Roof and rear wall of a welding machine's housing that works in rain and spatter. It has to come off for service. Datum: x from mid-length, y from the front, h from the underside, in mm.

- Follows the section (560,85) (560,222) (370,276) (190,276) (0,222), outside.
- End plates, 6 thick, outer faces at x ±775: M3 threads in their edges at x ±772, 35 and 165 up each slope from the eave, and at h 115 and 190 in the rear wall.
- Front panel, with a flange under the front slope: eight 5 mm holes, 200 apart about the middle, 15 up from the eave.
- Floor tray, inside the rear wall: M4 nuts at h 120, x ±145, ±435, ±725.
- Carrying handles: M6 screws at x ±720, y 215 and 345, into saddles that take the load.
- Earth connection at x −740, in line with the front panel's holes.
- Mass below 4 kg; 40 needed yearly.

One sheet covers roof and rear wall, so no seam lies on top where rain collects. It is 5052, laser cut and bent three times, then painted white.

At 1.2 mm it weighs 712 × 1554 × 1.2 mm³ × 2.68 g/cm³ = 3.6 kg. With 1.5 mm it would be 4.4 kg and miss the limit. The thin sheet is enough because the handles clamp it against their saddles and don't hang from it.

It stands 2 mm past each end plate as a drip edge. The end holes are 3.8 for M3, which takes up some error over the length. Along the front slope, 4 mm holes take pressed-in studs that point inward, so the front panel is joined to the roof with no screw heads outside. A 5 mm hole takes the earth stud. All studs are pressed into the bare sheet before it is painted, and their threads are masked: paint in the earth stud's joint could leave the roof unearthed.

CAD program (build123d, mm):

```python
"""Cover."""

import math
from collections import namedtuple
from build123d import *

FRONT = (0, -1, 0)
DOWN = (0, 0, -1)
SIDES = (-1, 1)
Holes = namedtuple("Holes", "spots way d depth through tap thread pitch sink reamed", defaults=(True, 0, 0, 0, 0, False))


def plain(spots, way, d, thick):
    return Holes(spots, way, d, thick)


def grid(xs, ys, zs):
    return [(x, y, z) for x in xs for y in ys for z in zs]


def pair(middle, apart):
    return (middle - apart / 2, middle + apart / 2)


def row(middle, pitch, count):
    return [middle + pitch * (k - (count - 1) / 2) for k in range(count)]


def polar(radius, angle):
    return radius * math.cos(math.radians(angle)), radius * math.sin(math.radians(angle))


LENGTH, WIDTH, HEIGHT, EAVE, RIDGE = 1550, 560, 276, 222, 180
MIDDLE = WIDTH / 2
TAIL = (WIDTH, 85)
RIDGE_Y = pair(MIDDLE, RIDGE)
ROOF = [(WIDTH, EAVE), (RIDGE_Y[1], HEIGHT), (RIDGE_Y[0], HEIGHT), (0, EAVE)]
ROOF_ANGLE = math.degrees(math.atan2(HEIGHT - EAVE, RIDGE_Y[0]))
END_T = 6
SKIN_T = 1.2
SKIN_R = 2
DRIP_EDGE = 2
HOOD_STUD_X, HOOD_STUD_RUN, HOOD_EARTH_X = row(0, 200, 8), 15, -740  # they join cover and fascia into a hood
SEAM_H = 120
SEAM_X = row(0, 290, 6)
COVER_SCREW_RUN, COVER_SCREW_H = (35, 165), (115, 190)  # up each slope from the eave; on the rear wall
HANDLE_X = 720
HANDLE_SCREW_Y = pair(MIDDLE, 130)


def cover_screws(xs, under=0):
    """Mouths and direction of the cover's screws on the two slopes and the rear wall."""
    groups = [(grid(xs, [WIDTH - under], COVER_SCREW_H), FRONT)]
    for side in SIDES:
        sy, sh = polar(1, ROOF_ANGLE - 90)
        spots = [(x, MIDDLE + side * (MIDDLE - y - under * sy), EAVE + h + under * sh) for x in xs for y, h in (polar(run, ROOF_ANGLE) for run in COVER_SCREW_RUN)]
        groups.append((spots, (0, -side * sy, sh)))
    return groups


def hood_studs(xs, under=0):
    """Mouths and direction of the studs along the front slope."""
    (y, h), (sy, sh) = polar(HOOD_STUD_RUN, ROOF_ANGLE), polar(1, ROOF_ANGLE - 90)
    return grid(xs, [y + under * sy], [EAVE + h + under * sh]), (0, sy, sh)


COVER_HOLES = {**{f"ends {k}": plain(spots, way, 3.8, SKIN_T) for k, (spots, way) in enumerate(cover_screws(pair(0, LENGTH - END_T)))},
               "seam": plain(grid(SEAM_X, [WIDTH], [SEAM_H]), FRONT, 5, SKIN_T),
               "studs": plain(*hood_studs(HOOD_STUD_X), 4, SKIN_T),
               "earth": plain(*hood_studs([HOOD_EARTH_X]), 5, SKIN_T),
               "handles": plain(grid(pair(0, 2 * HANDLE_X), HANDLE_SCREW_Y, [HEIGHT]), DOWN, 7, SKIN_T)}
ON = (Align.CENTER, Align.CENTER, Align.MIN)


def facing(at, way, along=None):
    """A place whose z points the given way."""
    return Plane(Vector(at), x_dir=along, z_dir=way).location


def drill(patterns):
    """Cuts hole patterns into the part that is being built."""
    for h in patterns.values():
        with Locations([facing(spot, h.way) for spot in h.spots]):
            if h.tap:
                Cylinder(h.tap / 2, h.thread, align=ON, mode=Mode.SUBTRACT)
            if h.depth > h.thread:
                Cylinder(h.d / 2, h.depth, align=ON, mode=Mode.SUBTRACT)
            if h.sink:
                Cone(h.sink / 2, 0, h.sink / 2, align=ON, mode=Mode.SUBTRACT)
            if not h.through:
                with Locations((0, 0, h.depth)):
                    Cone(h.d / 2, 0, 0.3 * h.d, align=ON, mode=Mode.SUBTRACT)


def outline(corners, radius=0):
    """A polygon whose corners are (x, y) or (x, y, radius)."""
    if sum(a[0] * b[1] - a[1] * b[0] for a, b in zip(corners, [*corners[1:], corners[0]])) < 0:
        corners = corners[::-1]
    with BuildSketch() as shape:
        Polygon(*(c[:2] for c in corners), align=None)
        for c in corners:
            if r := c[2] if len(c) > 2 else radius:
                fillet(shape.vertices().sort_by_distance((c[0], c[1], 0))[0], r)
    return shape.sketch


def beside(line, distance):
    """The line that runs at that distance to the left of the given one."""
    normals = [Vector(a[1] - b[1], b[0] - a[0]).normalized() for a, b in zip(line, line[1:])]
    mitres = [(m + n) / (1 + m.dot(n)) for m, n in zip([normals[0], *normals], [*normals, normals[-1]])]
    return [(x + distance * m.X, y + distance * m.Y) for (x, y), m in zip(line, mitres)]


def folded(line, thick, radius):
    """The section of a bent sheet that lies to the left of the line."""
    left = [(b[0] - a[0]) * (c[1] - b[1]) > (b[1] - a[1]) * (c[0] - b[0]) for a, b, c in zip(line, line[1:], line[2:])]
    near = [0, *(radius + thick * turn for turn in left), 0]
    far = [0, *(radius + thick * (not turn) for turn in left), 0]
    return outline([(*p, r) for p, r in zip(line, near)] + [(*p, r) for p, r in zip(beside(line, thick), far)][::-1])


with BuildPart() as cover:
    extrude(Plane.YZ * folded([TAIL, *ROOF], SKIN_T, SKIN_R), LENGTH / 2 + DRIP_EDGE, both=True)
    drill(COVER_HOLES)

result = cover.part
```
